Posts hold a robot's plastic covers above its cast frame. Eight do this; a ninth, the same piece, holds a cable clip.

- Foot: stands on a flat boss, 14 mm in diameter. A countersunk M5 × 20 screw comes up through 12 mm of frame.
- Top: 150 mm above the boss lies the underside of a 3 mm cover flange with a 5.5 mm hole. On it sits a second cover with an M5 thread, 8 mm deep.
- The post should join both covers, and stay with them when they are lifted off after the foot screws are undone.
- Ninth place: a 2.6 mm clip and a 4.7 mm M5 nut on top.
- Load: a knock of 100 N sideways at the top.
- Nine per robot, 10,800 a year.

At 10,800 a year the post should need little cutting. It is sawn from hexagon bar of free-cutting steel, and only its ends are worked. The flats also take a spanner.

The top ends in an M5 stud, 10 mm long. It passes the 3 mm flange and screws 7 mm into the upper cover, so the post's shoulder clamps both covers together and lifts off with them. At the ninth place, clip and nut take 7.3 mm of the same stud.

The foot has a blind M5 thread, 12 mm deep. The frame's screw enters it by 8 mm and cannot bottom.

A 100 N knock gives 15 N m at the foot. In the hexagon of 13 mm across flats that is about 66 MPa. The joint matters more: to keep the foot from tilting on its edge, the screw must clamp with 15 / 0.0065 = 2.3 kN, which an M5 can give.

CAD program (CadQuery, mm):

```python
"""Post."""

import math
import cadquery as cq

POST_LENGTH = 150
POST_FLATS, POST_STUD, POST_THREAD_L = 13, 10, 12
PITCH = {3: 0.5, 4: 0.7, 5: 0.8, 6: 1, 8: 1.25, 10: 1.5}
LEAD_IN = 0.5
TAP_RUN_OUT = 3  # pitches of drilled hole under a blind thread


def tan(degrees):
    return math.tan(math.radians(degrees))


def blind_thread(d, depth):
    """The room of a blind tapped hole, from z = 0 up."""
    core = d - PITCH[d]
    bottom = depth + TAP_RUN_OUT * PITCH[d]
    return (
        cq.Workplane("XZ")
        .polyline([(0, 0), (0, bottom + core / 2 / tan(59)), (core / 2, bottom), (core / 2, depth), (d / 2, depth), (d / 2, 0)])
        .close()
        .revolve(360, (0, 0, 0), (0, 1, 0))
    )


post = (
    cq.Workplane("XY")
    .polygon(6, POST_FLATS / math.cos(math.radians(30)))
    .extrude(POST_LENGTH)
    .faces(">Z")
    .workplane()
    .circle(2.5)
    .extrude(POST_STUD)
    .faces(">Z")
    .chamfer(LEAD_IN)
    .cut(blind_thread(5, POST_THREAD_L))
)

result = post
```
